In a welding positioner, 500 A of return current passes continuously from a brush holder above a steel deck to two cables below it, through this piece, which also carries the holder. Sizes are from the table's axis and the deck's underside. The holder's outer face stands 191 mm out; its two M8 screws cross it 43 and 73 mm up, and its top is at 93 mm. The deck is 25 mm thick, with an opening from 179 to 209 mm out and 66 mm wide. Under the deck a 4 mm insulating pad takes the piece. Two insulated screws with 12 mm sleeves enter the deck 165 mm out, 36 mm to each side. The cables' M8 lugs, 18 mm wide, arrive from outside and need a seat near 148 mm out. The deck tilts, and the cables tug. 200 a year.

Copper bar 10 mm thick and 50 mm wide carries the current at 1 A/mm², or 1.2 beside the M8 threads, so it adds little heat. It is laser-cut and bent once, with a 10 mm inside radius.

The upright leg passes the deck's opening with 8 mm of air at both edges and on its outer side, and ends level with the holder's top. Two M8 threads in it take the holder's screws, so the holder comes off without loose nuts.

The foot lies under the deck. It widens to 96 mm, because the fixing screws stand to either side of the two lugs, and it has 12 mm holes for their sleeves. At that width it can't pass the opening, so the bar is fitted from below. The two lug threads are 19 mm apart, just enough for 18 mm lugs side by side. With the cables on the foot, their pull goes into the deck and doesn't disturb the brushes.

The part in CadQuery (millimetres):

```python
"""Terminal bar. It stands through the deck; the weld leads end on its foot, so that none of their pull reaches the brushes.
x = 0 is the table's axis, and outward is -X. z = 0 lies 25 mm below the deck's underside, which is at DECK_Z."""

import cadquery as cq

DECK_Z = 25
INSULATION_T = 4
SLEEVE_D = 12
SHOE_X = -171
HOLDER_T = 40
HOLDER_TOP = 118
HOLDER_SCREW_Z = (68, 98)
BAR_T, BAR_W, BAR_X = 10, 50, SHOE_X - HOLDER_T / 2             # the terminal bar, which carries the holder
BAR_R, BAR_UNDER = 10, DECK_Z - INSULATION_T - BAR_T            # its foot lies under the deck
BAR_HEEL, BAR_TOE, BAR_FOOT_W, BAR_CORNER = -179, -138, 96, 5
BAR_SCREWS, LUG_SPOTS = [(-165, y) for y in (36, -36)], [(-148, y) for y in (9.5, -9.5)]

bar = (
    cq.Workplane("XZ")
    .moveTo(BAR_X - BAR_T, HOLDER_TOP)
    .lineTo(BAR_X - BAR_T, BAR_UNDER + BAR_T + BAR_R)
    .tangentArcPoint((BAR_R + BAR_T, -(BAR_R + BAR_T)))
    .lineTo(BAR_TOE, BAR_UNDER)
    .lineTo(BAR_TOE, BAR_UNDER + BAR_T)
    .lineTo(BAR_X + BAR_R, BAR_UNDER + BAR_T)
    .tangentArcPoint((-BAR_R, BAR_R))
    .lineTo(BAR_X, HOLDER_TOP)
    .close()
    .extrude(BAR_W / 2, both=True)
)

bar_foot = (
    cq.Workplane("XY", origin=((BAR_HEEL + BAR_TOE) / 2, 0, BAR_UNDER))
    .box(BAR_TOE - BAR_HEEL, BAR_FOOT_W, BAR_T, centered=(True, True, False))
    .edges("|Z")
    .fillet(BAR_CORNER)
)

foot_plane = cq.Workplane("XY", origin=(0, 0, BAR_UNDER))
holder_plane = cq.Workplane("YZ", origin=(BAR_X - BAR_T, 0, 0))

result = (
    bar.union(bar_foot)
    .copyWorkplane(foot_plane)
    .pushPoints(BAR_SCREWS)
    .circle(SLEEVE_D / 2)
    .cutBlind(BAR_T)
    .copyWorkplane(foot_plane)
    .pushPoints(LUG_SPOTS)
    .circle(8 / 2)
    .cutBlind(BAR_T)
    .copyWorkplane(holder_plane)
    .pushPoints([(0, z) for z in HOLDER_SCREW_Z])
    .circle(8 / 2)
    .cutBlind(BAR_T)
)
```
